In a small air cylinder the piston is built from two halves on the rod. This is the front half, which carries the pressure seal. Its front face, against the rod's shoulder, is the datum.

- Rod: 15.875 mm, with a 0.3 mm edge at the shoulder and a 9.97 mm stud behind it.
- Cylinder bore: 40 mm. A separate ring on the other half does the guiding.
- Seal: 31.6 mm inside, 4.35 mm high, 3 mm wide; it needs about 0.35 mm of squeeze.
- Rear half: a 27.95 mm hub whose end face bears at 7.5 mm. A brittle ring magnet round the hub starts at 8.6 mm and must not be clamped.
- O-ring 9.5 x 1.5, to stop air passing along the stud.
- Clamping force 7.5 kN. A soft ring, 20 to 27.7 mm across, stops the front face.

Make 6,000 a year.

Low moving mass and easy turning point to 6061-T6. Everything that must run true is turned in one hold on the bar; the parted side is then faced in soft jaws.

It is 39.2 mm across, 0.4 mm clear of the bore all round, so only the seal touches. The seal groove is 32 mm at its floor, which leaves 4 mm for a 4.35 mm seal and gives the light squeeze asked for. At 3.5 mm wide it leaves the seal some side play.

The back has a 28 mm seat, 1 mm deep, that centres the hub. Its floor takes the clamping force, and the rim ends at 8.5 mm, just short of the magnet. In the middle of that floor a 12.4 mm counterbore, 2 mm deep, shuts in the O-ring.

The rod's shoulder presses on about 88 mm², so 7.5 kN gives 85 MPa, well within this alloy's yield.

The model, in CadQuery:

```python
"""Piston."""

from math import copysign
import cadquery as cq

EDGE = 0.3  # broken edges
LEAD = 0.5  # chamfers of the hole and the rim at the front face
CORD_GROOVE_W, CORD_GROOVE_DEPTH = 2, 1.2  # squeezes the cord by 20%
STUD_D = 10
PISTON_D, PISTON_L = 39.2, 8.5
PISTON_GROOVE_AT, PISTON_GROOVE_D, PISTON_GROOVE_W = 2.5, 32, 3.5
PILOT_D = 28
PILOT_L = 1
GASKET_BORE_D = STUD_D + 2 * CORD_GROOVE_DEPTH
HUB_FACE = PISTON_L - PILOT_L


def half_section(*corners):
    """A sketch through (radius, z) corners, to be revolved about Z."""
    return cq.Workplane("XZ").polyline(corners).close()


def band(inner_d, outer_d, low, high):
    """The half section of a plain ring: a groove, a bore or a collar."""
    return half_section((inner_d / 2, low), (outer_d / 2, low), (outer_d / 2, high), (inner_d / 2, high))


def seat(diameter, mouth, floor, lead):
    """The half section of a round seat from z = mouth to z = floor, with a lead-in chamfer."""
    radius, inward = diameter / 2, copysign(lead, floor - mouth)
    return half_section((0, mouth), (radius + lead, mouth), (radius, mouth + inward), (radius, floor), (0, floor))


rim, hole = PISTON_D / 2, STUD_D / 2
result = (
    half_section(
        (hole + LEAD, 0),
        (rim - LEAD, 0),
        (rim, -LEAD),
        (rim, EDGE - PISTON_L),
        (rim - EDGE, -PISTON_L),
        (hole, -PISTON_L),
        (hole, -LEAD),
    )
    .revolve(360, (0, 0, 0), (0, 1, 0))
    .cut(
        band(PISTON_GROOVE_D, PISTON_D, -PISTON_GROOVE_AT - PISTON_GROOVE_W, -PISTON_GROOVE_AT)
        .revolve(360, (0, 0, 0), (0, 1, 0))
    )
    .cut(seat(PILOT_D, -PISTON_L, -HUB_FACE, EDGE).revolve(360, (0, 0, 0), (0, 1, 0)))
    .cut(seat(GASKET_BORE_D, -HUB_FACE, CORD_GROOVE_W - HUB_FACE, EDGE).revolve(360, (0, 0, 0), (0, 1, 0)))
)
```
